- The flat top of a bracket on a robot platform, to which the plant clamps its own fittings.
- Usable area wanted: at least 180 × 180 mm.
- Datum: the bracket's outer end, x inward from there, y from its middle line.
- Supports, all ending level: two uprights, 160 mm wide, at x 0 to 20 and 160 to 180; and one side plate at y 80 to 100, running from x 0 to 220.
- The side at negative y is open.
- Load: 500 N anywhere on top.
- The deck's edge is flush with x = 0 to within 10 mm, so nothing may stand out there.
- Oil mist, indoors; 300 a year.

A plain plate is enough: 220 × 200 mm, 20 mm thick, laser-cut from S235 and painted once it is welded on.

The length follows the side plate, from x 0 to 220, so nothing stands out at the deck's edge. The width runs from the side plate's outer face at y 100 to y −100. That carries the plate 20 mm past the uprights on the open side, where the lip gives a clamp something to hold.

Between the uprights the free span is 140 mm. 500 N in its middle gives 17.5 Nm, or 1.3 MPa on a 200 × 20 mm section. The free corner at x 220 is worse: it stands 40 mm past the second upright, so 500 N there gives 20 Nm, or 7.5 MPa if only 40 mm of the width carries it. S235 of this thickness yields at 225 MPa, so the pad stays flat. I drill no holes, because the fittings aren't known and are clamped.

The part in build123d (millimetres):

```python
"""Front pillar cap.

Drawn a quarter turn from the brief's datum: y here is the brief's x, and x here is the brief's -y. z = 0 is the underside, on the supports.
"""

from functools import cache
from typing import NamedTuple
from build123d import *

Z = Vector(0, 0, 1)


def both(size):
    return -size, size


ROBOT_Z = 460
DECK_SEAT = 3
DECK_Z = ROBOT_Z + DECK_SEAT
PILLAR_T = 20
PILLAR_WIDTH = 160


class Pillar(NamedTuple):
    """A bracket on the deck: cross webs, slanted side plates and a cap."""
    place: Location
    cap: tuple  # width, length
    webs: list  # x
    sides_x: float
    sides: list  # y


PILLARS = {"Front": Pillar(Pos(-790, -380, DECK_Z), (200, 220), [0, 160], 0, [(PILLAR_WIDTH + PILLAR_T) / 2]),
           "Rear": Pillar(Pos(600, -240, DECK_Z) * Rot(0, 0, 180), (PILLAR_WIDTH, 80), [0], PILLAR_T, both(50))}


def outline(points):
    """The face inside corners (x, y) or (x, y, blend radius)."""
    with BuildSketch(mode=Mode.PRIVATE) as sketch:
        with BuildLine():
            Polyline(*[p[:2] for p in points], close=True)
        make_face()
        for x, y, radius in (p for p in points if len(p) == 3):
            fillet(sketch.vertices().sort_by_distance((x, y, 0))[0], radius)
    return sketch.face()


def plate(face, thickness, *patterns):
    """A flat piece on z = 0 with through holes (diameter, spots)."""
    with BuildPart() as part:
        with BuildSketch():
            add(face)
            for d, spots in patterns:
                with Locations(*[tuple(p)[:2] for p in spots]):
                    Circle(d / 2, mode=Mode.SUBTRACT)
        extrude(amount=thickness, dir=Z)
    return part.part


def rectangle(width, height):
    return outline([(-width / 2, 0), (width / 2, 0), (width / 2, height), (-width / 2, height)])


@cache
def make_pillar_cap(which):
    return plate(rectangle(*PILLARS[which].cap), PILLAR_T)


result = make_pillar_cap('Front')
```
